A carbon tail boom plugs into an aircraft's pylon and has to come out again for transport. This part protects and locates its root. Distances in mm run aft from the part's front face, which rests against a post.

- Two blocks, bored 34 and 12 thick, hold it at 27 and 117.
- The boom starts at 9. It is 30.4 across over a glass ply, with a 28 bore, and is bonded in for good.
- An M4 pin crosses everything at 27.
- An electrical socket, 12 across and 18 long, is bonded in at the front face; its leads run on inside the boom.
- The tail's worst load, 170 N, acts 1,733 aft. The blocks react with 3.1 and 3.2 kN.
- Rain, and repeated fitting on site.
- Two a year.

Clamped directly, the boom's 1 mm carbon wall would take the blocks' 3 kN on narrow edges and wear each time it is fitted. A metal sleeve takes the wear and spreads the load.

It is 132 mm long, so it reaches 9 mm past the rear block. Outside it measures 33.95 mm, which slides in the 34 mm bores, and a taper at the front helps it to enter. The 30.6 mm bore leaves 0.1 mm of glue round the boom's ply. The wall is 1.7 mm.

A step at 9 mm stops the boom at the right depth. The front wall, 7 mm thick, has a 12.1 mm hole that holds the socket on the axis, so the plug lines up as the boom slides home. A 4.1 mm cross hole takes the pin.

I turn it from 7075-T6: the outside first, on a centre, then the bore from the other end. It is anodised for the glue.

The model, in build123d:

```python
"""Boom sleeve. Bonded on the boom's root; slides through both boom blocks against the rear post, and is pinned through the boom. Its nose holds the tail's socket."""

import math
from typing import NamedTuple
from build123d import *

GLUE = 0.1  # bond line
SPAR_Y = 933
WING_BOLT_Y = (-50, 48)
BOOM_D = 30
BOOM_BORE = 28
BOOM_Y = (998, 3045)
SLEEVE_D = 34
SLEEVE_L = 132
GLASS_PLY = 0.2
PLUG_D = 12
POST_T = 16
BOOM_BLOCK_Y = (1016, 1106)
SLEEVE_START = SPAR_Y + WING_BOLT_Y[1] + POST_T / 2
SOCKET_SEAT = PLUG_D + GLUE
PITCH = {2: 0.4, 3: 0.5, 4: 0.7, 5: 0.8, 6: 1, 8: 1.25, 10: 1.5}


def tan(degrees):
    return math.tan(math.radians(degrees))


def seat(origin, z_dir, x_dir=None):
    """The place of a part whose own z points along z_dir."""
    return Plane(origin=tuple(origin), x_dir=x_dir, z_dir=z_dir).location


def outline(points, radius=0):
    """A face in XY through (x, y) or (x, y, corner radius)."""
    face = Face(Wire.make_polygon([Vector(p[0], p[1]) for p in points]))
    for p in points:
        if r := p[2] if len(p) > 2 else radius:
            face = face.fillet_2d(r, [face.vertices().sort_by_distance((p[0], p[1], 0))[0]])
    return face if face.normal_at().Z > 0 else -face


def turned(profile):
    """A solid about Z from (radius, z) corners."""
    return Solid.revolve(Plane.XZ * outline(profile), 360, Axis.Z)


class Bore(NamedTuple):
    """A drilled hole. A tapped one has the tap drill's d."""
    at: tuple
    along: tuple
    d: float
    depth: float
    tap: float = 0
    tap_depth: float = 0
    reamed: bool = False
    countersink: float = 0

    def solid(self):
        r, top = self.d / 2, (self.tap or self.d) / 2
        mouth = [(self.countersink / 2, -1), (self.countersink / 2, 0), (r, self.countersink / 2 - r)] if self.countersink else [(top, -1)]
        thread = [(top, self.tap_depth), (r, self.tap_depth)] if self.tap else []
        return seat(self.at, self.along) * turned([(0, -1), *mouth, *thread, (r, self.depth), (0, self.depth + r / tan(59))])

    def thread(self):
        end = Vector(self.at) + Vector(self.along) * self.tap_depth
        return {"male": False, "d": self.tap, "pitch": PITCH.get(self.tap, 1), "from": list(self.at), "to": list(end)}


def drill(bores):
    """Cuts these holes in the part being built."""
    add([bore.solid() for bore in bores], mode=Mode.SUBTRACT)


SLEEVE_WALL_L = 7
SLEEVE_STOP = BOOM_Y[0] - SLEEVE_START
SLEEVE_BORES = [Bore((SLEEVE_D / 2, 0, BOOM_BLOCK_Y[0] - SLEEVE_START), (-1, 0, 0), 4.1, SLEEVE_D + 1)]
SLEEVE_BORE = BOOM_D + 2 * (GLASS_PLY + GLUE)
SLEEVE_OUTSIDE = [(SLEEVE_D / 2 - 1, 0), (SLEEVE_D / 2 - 0.025, 2), (SLEEVE_D / 2 - 0.025, SLEEVE_L)]

bore, inner, plug = SLEEVE_BORE / 2, BOOM_BORE / 2, SOCKET_SEAT / 2
with BuildPart() as part:
    revolve(Plane.XZ * outline([*SLEEVE_OUTSIDE, (bore, SLEEVE_L), (bore, SLEEVE_STOP), (inner, SLEEVE_STOP), (inner, SLEEVE_WALL_L), (plug, SLEEVE_WALL_L), (plug, 0)]), Axis.Z)
    drill(SLEEVE_BORES)

result = part.part
```
